Outer half of a toy robot's left forearm, with its half of a closed fist. Datum: elbow axis at the arm's mid-plane; x outward, y back, z up.

- Upper arm's tongue: x = ±7, radius 11, hole 5.75. Its neck is 56 degrees wide and points 38 degrees above the rear.
- Travel from level: 35 degrees up, 55 down, stopped against the neck.
- A dry O-ring, 15 x 2.5, lies on the tongue's outer face and must be squeezed by a fifth to hold the pose; it presses with 38 N.
- Inner half meets at x = 0. Its screws arrive at the elbow, seat x = -7.2, and at (y, z) = (-55, 1), seat x = 0.
- Outer guard: posts end at x = 12.5, at (-24, 0) and (-42, 0).
- Knuckles 82 mm from the elbow; 10 N at the fist, also against the stops.
- 50,000 a year.

Holding a pose depends on one gap. A ring-shaped seat ends 2 mm from the tongue's face, so the 2.5 mm O-ring is squeezed by 0.5 / 2.5 = a fifth. A thinner ring inside it centres the cord, and six ribs tie the seat to the pivot's post, whose screw takes the 38 N.

The elbow's pivot is a post from the outer wall, 5.2 mm at its tip, that passes through the tongue to x = -7.2, where the inner half's screw pulls the joint together.

The rim round the elbow is open over 146 degrees: the neck's 56 plus 90 of travel. Its ends are the stops. 10 N at the fist puts 10 x 82 / 13.7 = 60 N on them. Spread over the whole 1.6 x 7.4 mm edge that would be 5 MPa, but the edge leans 3 degrees and the neck's side only 1, so they touch first near x = 7. There the ABS beds in: at 40 MPa, 60 N takes 60 / (1.6 x 40) = 0.9 mm of the edge, a dent of 0.03 mm, and the stop holds.

ABS suits the posts and the knocks. The half is injection moulded and drawn outward, with 1.6 mm walls. The edges of the opening lean 3 degrees, as the mould's halves shut there. Grooves across the knuckles mark four fingers.

The model, in FreeCAD:

```python
"""Forearm outer left, in the whole robot's coordinates: the brief's datum lies at x = 75, y = 55, z = 187."""

import math
import FreeCAD as App
import Part
from FreeCAD import Vector

WALL = 1.6
RIB = 1.2
DRAFT = 1.0
PIN_DRAFT = 0.6  # bosses, ribs and bores
SHUT_OFF = 3  # the sides of notches, along which the mould's halves shut on each other
PILOT_D, CLEAR_D, POST_D = 2.1, 2.9, 5.2
SHOULDER, ELBOW = (100, 222), (55, 187)
ELBOW_UP, ELBOW_DOWN = 35, 55
SIDE = App.Placement(Vector(0, 0, 0), App.Rotation(Vector(1, 1, 1), 120))  # outlines in (y, z), heights along x


def polar(radius, angle, about=(0, 0)):
    return about[0] + radius * math.cos(math.radians(angle)), about[1] + radius * math.sin(math.radians(angle))


def bearing(a, b):
    """The direction from a to b, in degrees."""
    return math.degrees(math.atan2(b[1] - a[1], b[0] - a[0]))


def lean(height, draft=DRAFT):
    return abs(height) * math.tan(math.radians(draft))


def stack(outline, levels):
    """A solid on one outline, through levels (height, inset): drafted walls and chamfers, all planes and cones.

    The outline is drawn taut round corners (x, y) and circles (x, y, r), in either sense.
    """
    if sum(a[0] * b[1] - b[0] * a[1] for a, b in zip(outline, [*outline[1:], outline[0]])) < 0:
        outline = outline[::-1]
    circles = [(*c, 0)[:3] for c in outline]
    normals = []  # the directions that the sides face, in degrees
    for a, b in zip(circles, [*circles[1:], circles[0]]):
        normals.append(bearing(a, b) - math.degrees(math.acos((a[2] - b[2]) / math.dist(a[:2], b[:2]))))
    turns = [(normals[k] - normals[k - 1]) % 360 for k in range(len(normals))]

    rings = []
    for z, inset in levels:
        ring = []
        for k, (x, y, r) in enumerate(circles):
            before, half = normals[k - 1], turns[k] / 2
            if r:
                points = [polar(r - inset, before + turn, (x, y)) for turn in (0, half, 2 * half)]
            else:
                points = [polar(-inset / math.cos(math.radians(half)), before + half, (x, y))]
            ring.append([Vector(px, py, z) for px, py in points])
        rings.append(ring)

    faces = []
    for a, b in zip(rings, rings[1:]):
        for k, (x, y, r) in enumerate(circles):
            faces.append(Part.Face(Part.makePolygon([a[k - 1][-1], a[k][0], b[k][0], b[k - 1][-1], a[k - 1][-1]])))
            if r:
                faces.append(Part.makeLine(a[k][0], b[k][0]).revolve(Vector(x, y, 0), Vector(0, 0, 1), turns[k]))
    for ring in (rings[0], rings[-1]):
        edges = []
        for k, points in enumerate(ring):
            edges.append(Part.makeLine(ring[k - 1][-1], points[0]))
            if len(points) > 1:
                edges.append(Part.Arc(*points).toShape())
        faces.append(Part.Face(Part.Wire(edges)))
    return Part.makeSolid(Part.Shell(faces))


def prism(outline, start, end, inset=0, draft=DRAFT, edge=0):
    """A drafted extrusion: full size at start, leaning in toward end, where edge is its chamfer."""
    if not edge:
        return stack(outline, [(start, inset), (end, inset + lean(end - start, draft))])
    knee = end - edge
    slim = inset + lean(knee - start, draft)
    return stack(outline, [(start, inset), (knee, slim), (end, slim + edge)])


def tub(outline, rim, floor, inset=0, edge=0):
    """The outside of a shell from its rim to its floor, or with an inset the room in it, which runs past the rim."""
    past = 1 if inset else 0
    return prism(outline, rim - past, floor - inset, inset - lean(past), edge=max(edge - 0.6 * inset, 0))


def strip(a, b, width):
    return [polar(width / 2, bearing(a, b) + turn, p) for p, turn in ((a, 90), (a, -90), (b, -90), (b, 90))]


def peg(centre, d, start, end, draft=PIN_DRAFT):
    """A drafted pin or bore: d across at start, leaning in toward end."""
    r = d / 2 - lean(end - start, draft)
    return Part.makeCone(d / 2, r, abs(end - start), Vector(*centre, start), Vector(0, 0, end - start))


def post(spot, joint, root):
    """A boss for a tapping screw, from its root in the wall up to the joint."""
    return peg(spot, POST_D, joint, root, -PIN_DRAFT)


def pilot(spot, joint, floor, mouth=0.3):
    """A screw's bore with a lead-in at the joint."""
    r = PILOT_D / 2
    lead_in = Part.makeCone(r + mouth, r, mouth + 0.01, Vector(*spot, joint - 0.01))
    hole = Part.makeCone(r, r - lean(floor - joint, 0.55), floor - joint - mouth, Vector(*spot, joint + mouth))
    return lead_in.fuse(hole)


def clear_hole(spot, start, end):
    return Part.makeCylinder(CLEAR_D / 2, end - start, Vector(*spot, start))


def ring(inner, outer, start, end, centre):
    """A ring between two radii that narrows from start to end."""
    return peg(centre, 2 * outer, start, end).cut(peg(centre, 2 * inner, start, end, -PIN_DRAFT))


ARM_MID = 75
TONGUE_HALF = 7
ELBOW_R = 14.5
ELBOW_STOP = 28  # half the angle of the tongue's neck, which the forearm's rim meets
ELBOW_RING = 15
ELBOW_GAP = 2
ELBOW_RIBS = 6
FORE_OUT, FORE_SCREW = 87.5, (0, 188)
GUARD_SCREWS = [(31, 187), (13, 187)]
NECK_ANGLE = bearing(ELBOW, SHOULDER)
FORE_OUTLINE = [(*ELBOW, ELBOW_R), (42, 200), (30, 201.5), (-4, 201), (-4.5, 199), (-10, 198.5), (-10, 174.5), (-4.5, 174), (-4, 172.5), (30, 172), (42, 174)]
FINGERS, FIST_LOW, FIST_HIGH, FIST_END = 4, 173.5, 196.5, -27
FIST_OUTLINE = [(-6, FIST_LOW + 2), (-14, FIST_LOW), (FIST_END + 3, FIST_LOW), (FIST_END, FIST_LOW + 3), (FIST_END, FIST_HIGH - 2), (FIST_END + 3, FIST_HIGH), (-14, FIST_HIGH + 1.5), (-6, FIST_HIGH)]


def forearm():
    """The outer half, with its part of the fist."""
    face = FORE_OUT

    def body(inset):
        fist = tub(FIST_OUTLINE, ARM_MID, face, inset, 1.5)
        return tub(FORE_OUTLINE, ARM_MID, face, inset, 2).fuse(fist).removeSplitter()

    half = body(0).cut(body(WALL))
    swing = [ELBOW, *[polar(32, a, ELBOW) for a in (NECK_ANGLE - ELBOW_DOWN - ELBOW_STOP, 0, 55, NECK_ANGLE + ELBOW_UP + ELBOW_STOP)]]
    half = half.cut(prism(swing, ARM_MID - 1, ARM_MID + TONGUE_HALF + 0.4, -0.3, SHUT_OFF))  # the upper arm swings here, between the two rims
    for k in range(1, FINGERS):
        z = FIST_LOW + k * (FIST_HIGH - FIST_LOW) / FINGERS
        groove = [(FIST_END - 1, z - 0.9), (FIST_END + 0.5, z), (FIST_END - 1, z + 0.9)]
        half = half.cut(prism(groove, ARM_MID - 1, face + 1, draft=-DRAFT))

    seat = ELBOW_RING / 2
    added = []
    for k in range(ELBOW_RIBS):
        rib = strip(*[polar(r, k * 360 / ELBOW_RIBS, ELBOW) for r in (2.2, seat + 1)], RIB)
        added.append(prism(rib, ARM_MID + TONGUE_HALF + ELBOW_GAP + 0.2, face - 1, draft=-PIN_DRAFT))
    added += [post(ELBOW, ARM_MID - TONGUE_HALF - 0.2, face - 1), post(FORE_SCREW, ARM_MID, face - 1)]
    # seat and centre the O-ring
    added.append(ring(seat - 1.2, seat + 2.2, face - 1, ARM_MID + TONGUE_HALF + ELBOW_GAP, ELBOW))
    added.append(ring(seat - 1.25, seat, face - 2, ARM_MID + TONGUE_HALF + 0.4, ELBOW))
    half = half.multiFuse(added).removeSplitter()

    holes = [pilot(ELBOW, ARM_MID - TONGUE_HALF - 0.2, face - 3), pilot(FORE_SCREW, ARM_MID, face - WALL)]
    holes += [clear_hole(p, face - 3, face + 1) for p in GUARD_SCREWS]
    for hole in holes:
        half = half.cut(hole)
    return half.removeSplitter().transformed(SIDE.toMatrix())


result = forearm()
Part.show(result)
```
